A stepper motor at earth potential has to turn a lead screw that is live at up to 12 kV peak on test, and this part carries the rotation while insulating one from the other, with at least 20 mm through air and 50 mm along its surface. With the lower hub's shoulder as datum, a tenon 6.95 mm wide and 3 mm high rises across that 17 mm hub, and a like tenon, turned 90°, points down from a second shoulder 33 mm above. It transmits 0.3 N·m at stall, must accept a small sideways offset between the shafts and put no thrust on the motor, turns in air at up to 100 °C inside a tube of 30 mm bore, and is needed 3,000 times a year.

Insulation length decides the shape. The part is an Oldham spacer: a 17 mm rod with a slot across each end, the two at 90°, to slide on both tenons and take up shaft offset. PEEK insulates, slides well on metal and keeps its strength at 100 °C. It is turned, then the slots are milled.

The slots are 7 mm wide, 0.05 mm over the tenons, and 3.2 mm deep, so the shoulder carries the part and not the tenon tip. A length of 32.5 mm between shoulders 33 mm apart leaves 0.5 mm of float, which keeps thrust off the motor.

The tenon tips are 27 mm apart. A plain rod's surface path would be 26 mm. Four grooves, each 4 mm deep, add 4 × 8 = 32 mm and make it 58 mm; three would give 50 mm, with no margin.

The 9 mm core sees 16 × 300 / (π × 9³) = 2.1 MPa at stall.

CAD program (build123d, mm):

```python
"""Coupling."""

from build123d import *

HUB_D = 17
SLOT_W = 7
SLOT_H = 3.2
COUPLING_L, GROOVES, GROOVE_D, GROOVE_W, GROOVE_PITCH = 32.5, 4, 9, 3.5, 6
GROOVES_Z = [(COUPLING_L - GROOVE_W) / 2 + (k - (GROOVES - 1) / 2) * GROOVE_PITCH for k in range(GROOVES)]
UP = (Align.CENTER, Align.CENTER, Align.MIN)
CUT = Mode.SUBTRACT


def rod(d, z0, z1, mode=Mode.ADD):
    """A cylinder on the axis, from z0 up to z1."""
    with Locations((0, 0, z0)):
        Cylinder(d / 2, z1 - z0, align=UP, mode=mode)


def ring(d, bore, h):
    with BuildPart() as body:
        rod(d, 0, h)
        Hole(bore / 2)
    return body.part


with BuildPart() as coupling:
    rod(HUB_D, 0, COUPLING_L)
    for z in GROOVES_Z:  # they lengthen the creepage path
        add(Pos(0, 0, z) * ring(2 * HUB_D, GROOVE_D, GROOVE_W), mode=CUT)
    with Locations(Pos(0, 0, 0), Pos(0, 0, COUPLING_L) * Rot(0, 0, 90)):
        Box(2 * HUB_D, SLOT_W, 2 * SLOT_H, mode=CUT)

result = coupling.part
```
